A touch screen has to lean back 30° from the vertical on the upright front wall of a benchtop machine. Design the piece between them.

Datum: the centre of a 30 mm cable hole in the wall's outer face. The wall has holes for M4 screws from inside at 39 mm left and right, 20 mm above and 22 mm below. It reaches from 45 mm below the datum to 47 mm above.

The screen's flat back passes through a point 34.2 mm in front of the wall and 3.0 mm below the datum. From that point, measured along the slope, its M3 screws stand 39 mm to each side, 18 mm up and 10 mm down. The back is 146 × 92 mm. Two cables run through the middle.

Spilt liquid must not get into the wall; 1.5 mm foam is available. A hand may lean on the screen with 50 N. Sixty a year.

At 60 a year a solid block is cheaper than a mould, so I mill the wedge from 6061-T6 and anodise it. Outline and window are cut from the wall side, then the slope on an angle plate.

The block is 96 × 63 mm, hidden behind the screen. From the slope its body is 13 mm deep at the top and 50 mm at the bottom. A window of 60 × 47 mm passes the cables and saves weight. It leaves 18 mm at the sides for all eight threads, M4 from behind and M3 in the slope.

For the seal, a pad of 88 × 55 mm stands 1 mm proud of the rear face and bears on the wall. The foam lies round it and is squeezed from 1.5 to 1 mm. The screws therefore clamp metal on metal: the screen doesn't give under a hand, and the foam cannot be crushed by overtightening.

The slope meets the screen's back metal on metal too. Liquid that runs down behind the screen stands on top of the wedge, and without a seal it would creep between slope and back into the window and follow the cables into the wall. So a 2 mm bead of silicone sealant goes on the slope, all round the window and the four M3 threads, before the back is screwed on. It is a neutral-cure type, which doesn't attack the metal. Between threads and side edges it has 7.5 mm of face, and the screws squeeze it to a film. If it ran inside the screws, liquid could still pass along them into the screen, and from there down the cables.

The model, in CadQuery:

```python
"""Screen wedge. The origin lies 1 mm in front of the brief's datum, on the face that presses the foam; x points right, y to the rear, z up."""

import math

import cadquery as cq

PITCH = {2.5: 0.45, 3: 0.5, 4: 0.7, 5: 0.8, 6: 1, 14: 1}
SCREEN_Y, SCREEN_Z, SCREEN_LEAN = -46.3, 67.5, 30
CASE_T = 14
CASE_SCREWS = [(x, y) for x in (-39, 39) for y in (-10, 18)]
WEDGE_W, WEDGE_Z, WEDGE_WINDOW = 96, (32, 95), (60, 47)
GASKET = 1
WEDGE_PAD = (88, 55, 3)
WEDGE_MID = sum(WEDGE_Z) / 2
WEDGE_SCREWS = [(x, z) for x in (-39, 39) for z in (-22, 20)]


def rounded_block(y, width, height, radius, depth):
    """A block with rounded corners that runs from y toward the front."""
    return (
        cq.Workplane("XZ", origin=(0, y, 0))
        .rect(width, height)
        .extrude(depth)
        .edges("|Y")
        .fillet(radius)
    )


def tapped(body, plane, points, size, grip):
    """A blind thread for a screw that enters by grip, with its run-out and core hole."""
    thread = round(grip + 1.6 * PITCH[size], 1)
    core = round(thread + 1.6 * PITCH[size], 1)
    return (
        body.copyWorkplane(cq.Workplane(plane))
        .pushPoints(points)
        .hole(size, thread)
        .pushPoints(points)
        .hole(size - PITCH[size], core)
    )


tilt = math.radians(90 - SCREEN_LEAN)
screen_normal = cq.Vector(0, -math.sin(tilt), math.cos(tilt))
screen_origin = cq.Vector(0, SCREEN_Y + GASKET, SCREEN_Z - WEDGE_MID)
case_back = cq.Plane(
    origin=screen_origin - screen_normal * CASE_T,
    xDir=(1, 0, 0),
    normal=screen_normal,
)
pad_face = cq.Plane(origin=(0, GASKET, 0), xDir=(-1, 0, 0), normal=(0, 1, 0))

wedge = (
    rounded_block(0, WEDGE_W, WEDGE_Z[1] - WEDGE_Z[0], 2, 60)
    .cut(cq.Workplane(case_back).rect(300, 300).extrude(100))
    .union(rounded_block(GASKET, *WEDGE_PAD, GASKET))
    .cut(rounded_block(GASKET + 1, *WEDGE_WINDOW, 7, 70))
)
wedge = tapped(wedge, pad_face, WEDGE_SCREWS, 4, 8.5)
wedge = tapped(wedge, case_back, CASE_SCREWS, 3, 7)  # the bead of sealant runs outside these

result = wedge
```
